Between a hard printed plate and the back of a gloved hand we need something soft. The plate's underside is an arch of 40.6 mm radius across the hand. It runs from level with the arch's centre on the little finger's side, over the top, to 30° past the top on the thumb's side. There it goes on as a straight flat, for 9.7 mm at the rear edge and more toward the front, and then turns down with a rounding of 5 mm radius. The plate is 25 mm long in the direction of the fingers, and its front corners are rounded.

A strap presses the plate on the hand with up to 40 N in all. The hand should fill a radius of about 37.6 mm. Near its ends the plate has strap slots, which must stay open. It is worn for hours, against knit, and glued to the plate. 100 a year.

The gap between the two radii is 3 mm, so I use 3 mm sheet of closed-cell EVA foam, about 100 kg/m³. One strip covers most of the arch, with no joint for the hand to feel.

The strip is 21 mm wide, which stops 4 mm short of the plate's front edge. It follows the arch for 104° and then lies flat for 10 mm on the thumb's side. At the rear edge the last 0.3 mm of that lies on the start of the plate's rounding, which rises only 0.01 mm there. On the little finger's side it ends 16° above the level of the arch's centre, well clear of the strap's slot. Along its middle that makes 39.1 × 1.815 + 10 = 81 mm.

40 N over 21 × 81 mm is about 24 kPa if it is spread evenly. Soft upholstery foam goes flat at a few kPa; this EVA gives less than a quarter of its thickness.

The skin can't bear 24 kPa for hours: its capillaries begin to close at about 4 kPa, which is 7 N on this strip. So 40 N is for a short pull only, and the wearer's instructions must say to draw the strap just snug and to loosen it if the hand goes numb.

The outline is a plain rectangle cut from sheet. It is then warmed over a form to the arch, so that it lies in the plate without springing back while the glue sets.

The part in build123d (millimetres):

```python
"""Arch pad."""

import math
from build123d import *

SLIDE_W = 18
ARCH_R = 45
ARCH_PITCH = 30
PLATE_T = 4.4  # bears a pull of 40 N on the strap without help from the hand
PLATE_REAR = -SLIDE_W / 2
FOAM_T, FOAM_FRONT, FOAM_FROM, FOAM_FLAT = 3, 12, -74, 10


def polar(r, angle):
    return r * math.cos(math.radians(angle)), r * math.sin(math.radians(angle))


FACETS = {digit: Rot(X=(1 - k) * ARCH_PITCH) * Pos(0, 0, ARCH_R) for k, digit in enumerate(("Index", "Middle", "Ring", "Little"))}


def across(place, y, z=0):
    """A point given in a facet's frame, as Y and Z across the hand."""
    p = (place * Pos(0, y, z)).position
    return p.Y, p.Z


FOAM_R = ARCH_R - PLATE_T - FOAM_T

with BuildPart() as pad:
    with BuildSketch(Plane.YZ.offset(PLATE_REAR)):
        with BuildLine():
            for r in (FOAM_R, FOAM_R + FOAM_T):
                CenterArc((0, 0), r, 90 + FOAM_FROM, ARCH_PITCH - FOAM_FROM)
            Line(polar(FOAM_R, 90 + FOAM_FROM), polar(FOAM_R + FOAM_T, 90 + FOAM_FROM))
            Polyline(*(across(FACETS["Index"], y, z - PLATE_T) for y, z in ((0, 0), (-FOAM_FLAT, 0), (-FOAM_FLAT, -FOAM_T), (0, -FOAM_T))))
        make_face()
    extrude(amount=FOAM_FRONT - PLATE_REAR, dir=(1, 0, 0))

result = pad.part
```
